This is the fixed beam of a belt-driven axis: 400 mm long, at most 180 wide, 300 a year. Datum: underside, centre line, mid-length.

- Four hardened 10 mm rods run full length at y ±56, z 29.1 and 70.9. Rollers between each pair push them apart, 2,400 N each.
- Roller bars pass at y 34 to 69.5, z 35.5 to 64.5 (both sides).
- Belt clamps, 56 wide, pass at z 58 to 75; the returning belt, 30 wide, at z 9 to 15.
- Three 10 mm necks leave through the top (z 80) at y 0 and ±42. A magnetic steel strip, 17 × 0.15, must lie over each opening.
- End-plate screws enter 14 mm (M6, y ±72.5, z 74) and 16 mm (M8, y ±71.5, z 27).
- Bed: DIN 508 M8 nuts, rows 90 apart; the row ends are blocked.
- Keys must reach 22 mm heads from each side at z 50, and M6 screws from below at y ±42.

Chips and dust fall on it.

One constant section with several rooms calls for an extrusion: 6063-T6, clear anodised. It is pressed as a closed hollow, and the three 12 mm slots are milled afterwards, leaving 1 mm beside each neck.

The rod seats are pressed 10.2 mm open. With the rods in, their lips are rolled to a 9.0 mm mouth, which holds a 10 mm rod along its whole length. The side walls are 7 mm, the webs 3.5 and the roof 3. A 9 × 18 hollow under each lower rod saves metal.

Each steel strip lies in a recess 17.6 wide and 0.3 deep, with a 2 × 1 groove along both edges for magnet strip.

The bed slots have 7 mm lips. As their ends are blocked, a 22 mm gap in the lips at mid-length lets the nuts in. A 25 mm hole in each side wall passes the 22 mm heads, and two 9 mm holes in the floor pass the key. Grooves for mounting blocks and switch brackets run along the sides.

The model, in FreeCAD:

```python
"""Guide profile."""

import FreeCAD as App
import Part
from FreeCAD import Vector

COARSE = {5: 0.8, 6: 1, 8: 1.25}
CORE = {5: 4.2, 6: 5, 8: 6.8}
COUNTERBORE = {6: (11, 6.3), 8: (14, 8.3)}
LENGTH, WIDTH, HEIGHT, CORNER = 400, 160, 80, 1.5
SIDE_WALL, TOP_WALL, WEB, FLOOR_Z = 7, 3, 3.5, 17  # the side walls carry the upper rods
TROUGH_W, RETURN_H = 58, 13.5  # rooms for the belt's upper and lower run
GUSSET = 4.5  # in the lower room's upper corners: it carries a web down to the floor at full thickness
CORE_AT, CORE_SIZE = (61.5, 12), (9, 18)  # hollow under each lower rod
BAND_YS, RECESS_W, RECESS_DEEP = (-42, 0, 42), 17.6, 0.3
TOP_SLOT = 12  # under each band
MAGNET_W, MAGNET_T = 2, 1  # a magnet strip on each side of each slot holds its band down
MAGNET_YS = [y + side * (RECESS_W - MAGNET_W) / 2 for y in BAND_YS for side in (-1, 1)]
KEY_WAY_D = 9  # in the floor under each roller bar: a key reaches the bar's screws in turn
BED_SLOT_Y, BED_SLOT = 45, (10, 7, 18, 13.5)  # T-slots for DIN 508 M8 nuts: mouth, lip, head, depth
NUT_ENTRY_L = 22  # the pulley blocks shut these slots' ends, so the nuts go in through a gap in the lips
LIP_R = 0.5  # under the lips of all extruded T-slots, so that the nuts bear flat
FOOT_GROOVE = ((0, 6), (5, 6), (7, 4), (11, 4), (11, 14), (0, 14))  # for mounting blocks: depth, height
SWITCH_GROOVE = ((0, 59.5), (1.2, 60), (1.2, 61), (0, 67))  # for limit switch brackets: depth, height
SERVICE_D = 25
END_SCREWS = ((6, 72.5, 74, 20), (8, 71.5, 27, 20))  # thread, y, z, length
ROD_D = 10
ROD_Y = 56
ROLLER_Z = 50
SEAT_LIP, SEAT_OPEN, SEAT_BEAD = 2.2, 10.2, (1.8, 0.5)  # a seat is extruded open, with a bead on each lip that is rolled down on the rod
ROLLER_W = 15.9
ROLLER_REACH = 20.65
LIFT = 0.25
ROD_DZ = ROLLER_REACH + LIFT
BAR_H = 29
SHIM_T = 2
POCKET_W = ROLLER_W + SHIM_T
POCKET_R = 5.5
BAND_Z = HEIGHT - RECESS_DEEP
PLATE_T = 12
CUTTER_R = 2.2


def pair(y, z):
    return [(-y, z), (y, z)]


def prism(points):
    """A solid along the whole profile, from the y and z of its corners."""
    corners = [Vector(-LENGTH / 2, y, z) for y, z in points]
    return Part.Face(Part.makePolygon(corners + corners[:1])).extrude(Vector(LENGTH, 0, 0))


def block(y, z, width, height):
    """A rectangular bar along the whole profile, centred on y and z."""
    return Part.makeBox(LENGTH, width, height, Vector(-LENGTH / 2, y - width / 2, z - height / 2))


def lengthwise(shape):
    """The edges that run along the profile."""
    return [edge for edge in shape.Edges if edge.BoundBox.XLength > LENGTH / 2]


def mirrored(shape):
    return shape.mirror(Vector(0, 0, 0), Vector(0, 1, 0))


def tapped_holes(body, end, points, d, deep):
    """Blind threads, drilled two pitches deeper."""
    for diameter, depth in ((d, deep), (CORE[d], deep + 2 * COARSE[d])):
        body = body.cut([
            Part.makeCylinder(diameter / 2, depth, Vector(end * LENGTH / 2, y, z), Vector(-end, 0, 0))
            for y, z in points
        ])
    return body


def side_groove(points):
    """The room of a groove in the right side face."""
    return prism([(WIDTH / 2 - deep, z) for deep, z in points])


def t_slot(y, mouth, lip, head, deep, floor_r, lip_r):
    room = block(y, (lip + deep) / 2, head, deep - lip)
    room = room.makeFillet(floor_r, [e for e in lengthwise(room) if e.CenterOfMass.z > deep - 0.01])
    room = room.makeFillet(lip_r, [e for e in lengthwise(room) if e.CenterOfMass.z < lip + 0.01])
    return room.fuse(block(y, lip / 2, mouth, lip))


def base_outline(height, corner, lip_r):
    """The outline that the profile and its end plates share."""
    def is_root(edge):
        at = edge.CenterOfMass
        return any(abs(at.y - WIDTH / 2 + deep) + abs(at.z - z) < 0.01 for deep, z in FOOT_GROOVE[2:5])

    foot_groove = side_groove(FOOT_GROOVE)
    foot_groove = foot_groove.makeFillet(CUTTER_R, [e for e in lengthwise(foot_groove) if is_root(e)])
    side = WIDTH / 2
    outline = prism([
        (-side, 0), (side, 0), (side, height - corner),
        (side - corner, height), (corner - side, height), (-side, height - corner),
    ])
    outline = outline.cut([foot_groove, mirrored(foot_groove)])
    for y in (-BED_SLOT_Y, BED_SLOT_Y):
        outline = outline.cut(t_slot(y, *BED_SLOT, CUTTER_R, lip_r))
    return outline


def extruded_profile(rolled):
    """It is extruded as a closed hollow; the three slots are milled. Once the rods lie in it, a rolling head drawn through each side shuts their seats."""
    inner, outer, seat = TROUGH_W / 2 + WEB, WIDTH / 2 - SIDE_WALL, BAND_YS[2] + TOP_SLOT / 2
    lip, boss, boss_y = ROD_DZ - SEAT_LIP, BAR_H / 2 + 1.5, ROD_Y + POCKET_W / 2
    roof, service = HEIGHT - TOP_WALL, ROLLER_Z + SERVICE_D / 2
    side_rooms = [
        prism([
            (inner, FLOOR_Z), (seat, FLOOR_Z), (seat, ROLLER_Z - lip), (boss_y, ROLLER_Z - lip), (boss_y, ROLLER_Z - boss),
            (outer, ROLLER_Z - boss), (outer, service), (outer - 4, ROLLER_Z + lip), (seat, ROLLER_Z + lip), (seat, roof), (inner, roof),
        ]),
        block(*CORE_AT, *CORE_SIZE),
    ]
    belt_rooms = [
        prism([
            (-inner, FLOOR_Z - RETURN_H), (inner, FLOOR_Z - RETURN_H), (inner, FLOOR_Z - GUSSET),
            (inner - GUSSET, FLOOR_Z), (GUSSET - inner, FLOOR_Z), (-inner, FLOOR_Z - GUSSET),
        ]),
        block(0, (FLOOR_Z + WEB + roof) / 2, TROUGH_W, roof - FLOOR_Z - WEB),
    ]
    side_rooms = [room.makeFillet(1, lengthwise(room)) for room in side_rooms]
    belt_rooms = [room.makeFillet(1, lengthwise(room)) for room in belt_rooms]
    switch_groove = side_groove(SWITCH_GROOVE)
    body = (
        base_outline(HEIGHT, CORNER, LIP_R)
        .cut([switch_groove, mirrored(switch_groove)])
        .cut(side_rooms + [mirrored(room) for room in side_rooms] + belt_rooms)
    )
    for up in (1, -1):
        def rod(y, z, d):
            # its direction puts the seam in the seat's open side
            return Part.makeCylinder(d / 2, LENGTH, Vector(-up * LENGTH / 2, y, z), Vector(up, 0, 0))

        rod_z = ROLLER_Z - up * ROD_DZ
        if not rolled:
            bead_z = rod_z + up * (SEAT_LIP + SEAT_BEAD[1] / 2)
            open_z = rod_z + up * (SEAT_OPEN - ROD_D / 2)
            for y, z in pair(ROD_Y, bead_z):
                body = body.fuse(block(y, z, SEAT_OPEN + 2 * SEAT_BEAD[0], SEAT_BEAD[1]))
            for y, z in pair(ROD_Y, open_z):
                body = body.cut(block(y, z, SEAT_OPEN, SEAT_OPEN))
                body = body.cut(rod(y, z - SEAT_OPEN / 2, SEAT_OPEN))
                body = body.cut(rod(y, z + SEAT_OPEN / 2, SEAT_OPEN))
        body = body.cut([rod(y, z, ROD_D) for y, z in pair(ROD_Y, rod_z)])
    return body


def screw_reach(d, length):
    """How deep the profile is tapped for a screw through the end plate."""
    return length - PLATE_T + COUNTERBORE[d][1] + 2.5


def milled(z, ys, width, deep):
    """The room of straight cuts along the whole profile, from z down."""
    return [block(y, z - deep / 2, width, deep) for y in ys]


rolled = True

profile = (
    extruded_profile(rolled)
    .cut(milled(HEIGHT, BAND_YS, TOP_SLOT, TOP_WALL + 1.5))
    .cut(milled(HEIGHT, BAND_YS, RECESS_W, RECESS_DEEP))
    .cut(milled(BAND_Z, MAGNET_YS, MAGNET_W, MAGNET_T))
)

for y in (-BED_SLOT_Y, BED_SLOT_Y):
    nut_entry = Part.makeBox(
        NUT_ENTRY_L, BED_SLOT[2], BED_SLOT[1] + 1, Vector(-NUT_ENTRY_L / 2, y - BED_SLOT[2] / 2, 0)
    )
    nut_entry = nut_entry.makeFillet(POCKET_R, [e for e in nut_entry.Edges if e.BoundBox.ZLength > 1])
    profile = profile.cut(nut_entry)
key_ways = [Part.makeCylinder(KEY_WAY_D / 2, FLOOR_Z + 1, Vector(0, y, 0)) for y in BAND_YS[::2]]
profile = profile.cut(key_ways)

for y in (-WIDTH / 2, WIDTH / 2):
    service_hole = Part.makeCylinder(
        SERVICE_D / 2, 4 * SIDE_WALL, Vector(0, y - 2 * SIDE_WALL, ROLLER_Z), Vector(0, 1, 0)
    )
    profile = profile.cut(service_hole)

for d, y, z, length in END_SCREWS:
    for end in (1, -1):
        profile = tapped_holes(profile, end, pair(y, z), d, screw_reach(d, length))

result = profile.removeSplitter()
Part.show(result)
```
